- Back and both sides of a busway plug's case, carrying the fused switch. Indoors; 4,000 a year. No large press; our turret can't shear one form inside another.
- Places count from the handle end (x), the middle (y) and the outer back face (z), in mm.
- End walls 215 wide stand inside, outer faces at x 0 and 320. The cover rests at z 163.
- Three insulating shrouds, 31 x 34, pass through the back at (65, 22), (113, -22) and (161, 0). The switch drops in 5.4 towards +y, then slides home.
- Its M5 screws stand at x 42 and 202, y -28 and 92.
- A locking hook drops in and swings within x 1.8 to 8.8, y 9 to 30.
- Conduit enters at x 276: half-inch on both sides, also 1 and 1½ inch on the -y side.
- An M5 earth screw: x 108, z 54.5, -y side.
- Duct fittings on the back bring in 200 N lengthwise or outward. Some are held by 4 mm rivets: two hangers at x 61, 75, 215 and 229, y 84; two earth contacts at x 61 and 75, y 56 and -56; a saddle at (145, -89) and (161, -89); a locator at (125, -84).

A drawn tub would need a large press, so this is a U folded from 1.5 mm DC01 steel, 320 x 218 x 163 mm, open at the ends for welded walls. It is turret punched, bent on the brake and painted after welding. The earth points are masked, as paint there would break the earth path: inside round the earth screw, and on the back under the two earth contacts.

- **Shroud windows:** 33 x 41 mm. They leave about 1 mm round each shroud, but 6 mm on the +y side, because the switch has to slide 5.4 mm home. Webs 15 mm wide remain between them.
- **Switch screws:** 1.5 mm of sheet holds fewer than two M5 threads, so the four holes are 6.4 mm, for clinch nuts.
- **Hook notch:** 10 x 23 mm, open to the end edge.
- **Knockouts:** the half-inch slug is pushed in 1 mm and hangs on by the last 0.5 mm. Our turret can't shear one form inside another, so the larger rings are scored, leaving 0.3 mm to tear.
- **Earth hole:** 5.5 mm through both sides; the spare one is riveted shut.

CAD program (CadQuery, mm):

```python
"""Body."""

from math import radians, tan
import cadquery as cq

SHEET = 1.5
LENGTH = 320
WIDTH = 218
DEPTH = 163
KNOCKOUT, KNOCKOUT_Z, RINGS = 22.2, 100, [(35, 103), (50, 107.5)]  # 1/2, 1 and 1 1/2 inch conduit: d, height
KNOCKOUT_X, KNOCKOUT_STEP, SCORE, EARTH_AT = 276, 1, 1.2, (108, 54.5)
M5_HOLE = 5.5
CLINCH_HOLE = 6.4
RIVET_HOLE = 4.2
SADDLE_RIVETS = [(145, -89), (161, -89)]
LOCATOR_FOOT = (125, -84)
HANGER_X = (68, 222)
HANGER_Y = 101
HANGER_HOLES = [(-7, -17), (7, -17)]
EARTH_X, EARTH_Y, EARTH_HOLES = 68, 66, [(-7, -10), (7, -10)]
TAB_Y = (22, -22, 0)
POLE_PITCH = 48
FIRST_POLE = 74
POLES = [FIRST_POLE + i * POLE_PITCH for i in range(3)]
CASE_X = POLES[1]
CASE_SCREWS = [(CASE_X + side * 80, y) for side in (-1, 1) for y in (-28, 92)]
SHROUD = (31, 34)
SHROUD_SHIFT = -9
HOOK_GAP = (8, 31)
HOOK_NOTCH = 10


def holes(points, d):
    return cq.Workplane("XY").pushPoints(points).circle(d / 2).extrude(SHEET)


def knockout(body, side, rings):
    """A part-sheared slug, and rings that tear out round it; all stay shut until they are used."""
    wall = side * WIDTH / 2
    slug = (
        cq.Workplane("XZ", origin=(KNOCKOUT_X, wall, KNOCKOUT_Z))
        .circle(KNOCKOUT / 2)
        .extrude(side * KNOCKOUT_STEP)
    )
    body = body.cut(slug).union(slug.translate((0, -side * SHEET, 0)))
    half = SCORE * tan(radians(30))
    for d, z in rings:  # scored, as the turret can't shear one form inside another
        score = (
            cq.Workplane("XY", origin=(KNOCKOUT_X, wall, z))
            .polyline([(d / 2 - half, 0), (d / 2 + half, 0), (d / 2, -side * SCORE)])
            .close()
            .revolve(360, (0, 0), (0, 1))
        )
        body = body.cut(score)
    return body


HANGER_RIVETS = [(x + u, HANGER_Y + v) for x in HANGER_X for u, v in HANGER_HOLES]
EARTH_RIVETS = [(EARTH_X + u, side * (EARTH_Y + v)) for side in (1, -1) for u, v in EARTH_HOLES]

flat = WIDTH / 2 - 2 * SHEET
body = (
    cq.Workplane("YZ")
    .moveTo(-WIDTH / 2, DEPTH)
    .lineTo(-WIDTH / 2, 2 * SHEET)
    .tangentArcPoint((2 * SHEET, -2 * SHEET))
    .lineTo(flat, 0)
    .tangentArcPoint((2 * SHEET, 2 * SHEET))
    .lineTo(WIDTH / 2, DEPTH)
    .lineTo(WIDTH / 2 - SHEET, DEPTH)
    .lineTo(WIDTH / 2 - SHEET, 2 * SHEET)
    .tangentArcPoint((-SHEET, -SHEET))
    .lineTo(-flat, SHEET)
    .tangentArcPoint((-SHEET, SHEET))
    .lineTo(-WIDTH / 2 + SHEET, DEPTH)
    .close()
    .extrude(LENGTH)
)
for side in (-1, 1):
    body = knockout(body, side, RINGS if side < 0 else [])

# shroud windows and the locking hook's notch
windows = (
    cq.Workplane("XY")
    .pushPoints([(x + SHROUD_SHIFT, y + 2.5) for x, y in zip(POLES, TAB_Y)])  # longer towards +y, where the switch drops in before it slides home
    .rect(SHROUD[0] + 2, SHROUD[1] + 7)
    .extrude(SHEET)
)
notch = (
    cq.Workplane("XY")
    .moveTo(0, HOOK_GAP[0])
    .lineTo(HOOK_NOTCH, HOOK_GAP[0])
    .lineTo(HOOK_NOTCH, HOOK_GAP[1])
    .lineTo(0, HOOK_GAP[1])
    .close()
    .extrude(SHEET)
)
body = body.cut(windows).cut(notch)
body = body.cut(holes(CASE_SCREWS, CLINCH_HOLE))
body = body.cut(holes([*SADDLE_RIVETS, LOCATOR_FOOT, *HANGER_RIVETS, *EARTH_RIVETS], RIVET_HOLE))
earth = cq.Workplane("XZ").pushPoints([EARTH_AT]).circle(M5_HOLE / 2).extrude(WIDTH / 2, both=True)
body = body.cut(earth)  # for the earth lug; the far one is riveted shut

result = body
```
